A sliding wing section must not come off the end of its spar when someone pulls the wing out. Design the stop. Datum: centre of the spar's outer end.

The spar is a carbon box tube, 30 wide and 20 high outside, corner radius 2, wall 1.5. The slider's sleeve fits round it with 0.15 total play in height and has walls 1.5 thick. Allow for a 100 N pull by hand.

When the wing is packed, a second rib passes over the spar's end. Its window clears the tube by 0.5 all round, and is 23 high over the middle 13 of the width. A coiled electrical lead, 12 across, runs out through the tube's bore and moves with every packing; it must not chafe. Each aircraft has two, so 200 a year.

The rib's window leaves extra height only over the middle 13 mm, so that is where the stop can stand proud. I give it a lip 12 mm wide and 1 mm high above and below the tube, which passes the window with 0.5 mm to spare.

Less half the sleeve's play, each lip catches 0.92 mm. At 100 N the bearing stress is 100 / (2 × 12 × 0.92) = 4.5 MPa, light for PA12. The lips are 2 mm thick.

A hollow plug, 26.8 × 16.8 mm and 12 mm deep, glues into the tube with 0.1 mm a side. Its 24 × 14 mm bore passes the coil, and the mouth is rounded at 1.5 mm, so the lead touches no cut carbon edge here. The inner end is chamfered for entry on its outside. The bore's inner edge stands 1.5 mm proud of the tube's inside wall, and if it were square, the coil would chafe on it whenever the wing is pulled out. So I round this edge at 0.8 mm; beside the 0.3 mm chamfer, that leaves 0.3 mm of the 1.4 mm wall flat. The piece is sintered standing on its lips.

The part in build123d (millimetres):

```python
"""Root spar stop."""

from build123d import *

BOND = 0.1  # glue line
RIB = 1.5
SPAR_H = 20
SPAR_R = 2
ROOT_SPAR_W = 30
ROOT_SPAR_WALL = 1.5
STOP_T = 2
STOP_IN = 12
ROOT_STOP_LIPS = (12, 22)
CUT = Mode.SUBTRACT


def spar_section(wide, grow):
    return RectangleRounded(wide + 2 * grow, SPAR_H + 2 * grow, max(SPAR_R + grow, 0.5))


wide = ROOT_SPAR_W
wall = ROOT_SPAR_WALL
lips = ROOT_STOP_LIPS

with BuildPart() as stop:
    with BuildSketch():
        spar_section(wide, 0)
        Rectangle(*lips)
    extrude(amount=STOP_T)
    with BuildSketch():
        spar_section(wide, -wall - BOND)
    extrude(amount=-STOP_IN)
    chamfer(stop.edges().group_by(Axis.Z)[0], 0.3)
    with BuildSketch():
        spar_section(wide, -wall - RIB)
    extrude(amount=STOP_IN, both=True, mode=CUT)
    fillet(stop.faces().sort_by(Axis.Z)[-1].inner_wires()[0].edges(), 1.5)
    fillet(stop.faces().sort_by(Axis.Z)[0].inner_wires()[0].edges(), 0.8)  # spares the coil as the wing is pulled out

result = stop.part
```
